- Hidden bone of a robot's fixed right arm, from shoulder to wrist.
- Datum: middle of the shoulder bar's length, on the axis of its sockets. Positions are outward, forward, down.
- Shoulder: a level socket, 16 mm bore, from 23 to 135 outward, with two M5 set screws. The arm must slide and turn in it until they are tightened.
- The upper arm's shell, in two halves, closes on the tube along the line from 214, 0, 0 to 154, 78, 206. Two M4 screws cross that line square to it, from behind, 75 and 165 mm down from its upper end.
- The forearm has a 16.3 mm bore, level and pointing forward, at 154 outward and 206 down. It ends 217 mm forward.
- Load: the hand holds a tray 248 mm forward and 92 mm outward, and may take 50 N downward.
- Five a year.

One bent tube can follow all three lines, so I need no welded elbow. A 5/8 inch steel tube, 15.875 mm outside, slides into the 16 mm socket with 0.1 mm to spare. The wall is 1.5 mm.

Both bends have a 40 mm centreline radius, so one bending tool does both. That radius leaves straight lengths where they are needed: 134 mm at the shoulder, 148 mm in the upper arm with both screws inside it, and 109 mm for the forearm. The inner end stops 5 mm short of the socket's bottom, for adjustment.

The weakest place is the upper screw hole, 4.2 mm through both walls just where bending is highest. With 50 N at the hand, 222 mm ahead of the hole and 102 mm inboard of it, the moment there is 12 N·m: 11 fore and aft, and 5 sideways. The drilled section has about 141 mm³ fore and aft and 220 mm³ sideways, which together gives 82 MPa. A jig drills the holes after bending, and zinc plating follows.

CAD program (OpenSCAD, mm):

```openscad
// Right arm tube, where it sits in the robot: the origin is on the floor under the robot's middle, x points to its left, y to its back and z up. The brief's datum is at 0, -10, 1228.

$fn = 96;
eps = 0.01;

MAST = 40;
MAST_Y = 20;
MAST_FRONT = MAST_Y - MAST / 2;
BAR = 20;
BAR_Z = 1228;
BAR_Y = MAST_FRONT - BAR / 2;
ARM_TUBE_D = 15.875;  // 5/8 inch
ARM_TUBE_WALL = 1.5;
ARM_TUBE_R = 40;
ARM_PATH = [[28, BAR_Y, BAR_Z], [214, BAR_Y, BAR_Z], [154, -88, 1022], [154, -225, 1022]];
ARM_SCREWS_AT = [75, 165];
LEFT = [1, 0, 0];

function unit(v) = v / norm(v);

ARM_WAY = unit(ARM_PATH[2] - ARM_PATH[1]);
ARM_BACK = unit(cross(LEFT, ARM_WAY));  // square to the plane in which the upper arm parts
ARM_SCREWS = [for (s = ARM_SCREWS_AT) ARM_PATH[1] + ARM_WAY * s];

// How far from a corner its bend starts, for the ways into and out of it.
function setback(u, v) = ARM_TUBE_R * tan(acos(u * v) / 2);

// Puts the children at a point, with their z axis along way.
module at(point, way) {
    translate(point)
        rotate([0, acos(way.z), atan2(way.y, way.x)])
            children();
}

// A straight rod from a to b, longer by before and after at its ends.
module rod(a, b, d, before, after) {
    way = unit(b - a);
    at(a - way * before, way)
        cylinder(d = d, h = norm(b - a) + before + after);
}

// A bend at a corner, from the way u to the way v.
module bend(corner, u, v, d) {
    n = unit(cross(u, v));
    e = cross(u, n);
    c = corner - u * setback(u, v) - e * ARM_TUBE_R;
    multmatrix([
        [e.x, u.x, n.x, c.x],
        [e.y, u.y, n.y, c.y],
        [e.z, u.z, n.z, c.z],
        [0, 0, 0, 1]
    ])
        rotate_extrude(angle = acos(u * v), $fn = 180)
            translate([ARM_TUBE_R, 0])
                circle(d = d, $fn = 96);
}

// A round bar along the whole path, longer by over at its open ends.
module arm_bar(d, over = 0) {
    first = unit(ARM_PATH[1] - ARM_PATH[0]);
    last = unit(ARM_PATH[3] - ARM_PATH[2]);
    t1 = setback(first, ARM_WAY);
    t2 = setback(ARM_WAY, last);

    rod(ARM_PATH[0], ARM_PATH[1] - first * t1, d, over, eps);
    bend(ARM_PATH[1], first, ARM_WAY, d);
    rod(ARM_PATH[1] + ARM_WAY * t1, ARM_PATH[2] - ARM_WAY * t2, d, eps, eps);
    bend(ARM_PATH[2], ARM_WAY, last, d);
    rod(ARM_PATH[2] + last * t2, ARM_PATH[3], d, eps, over);
}

module make_left_arm_tube() {
    difference() {
        arm_bar(ARM_TUBE_D);
        arm_bar(ARM_TUBE_D - 2 * ARM_TUBE_WALL, over = 1);
        for (p = ARM_SCREWS)
            at(p, ARM_BACK)
                cylinder(d = 4.2, h = 20, center = true);
    }
}

mirror([1, 0, 0])
    make_left_arm_tube();
```
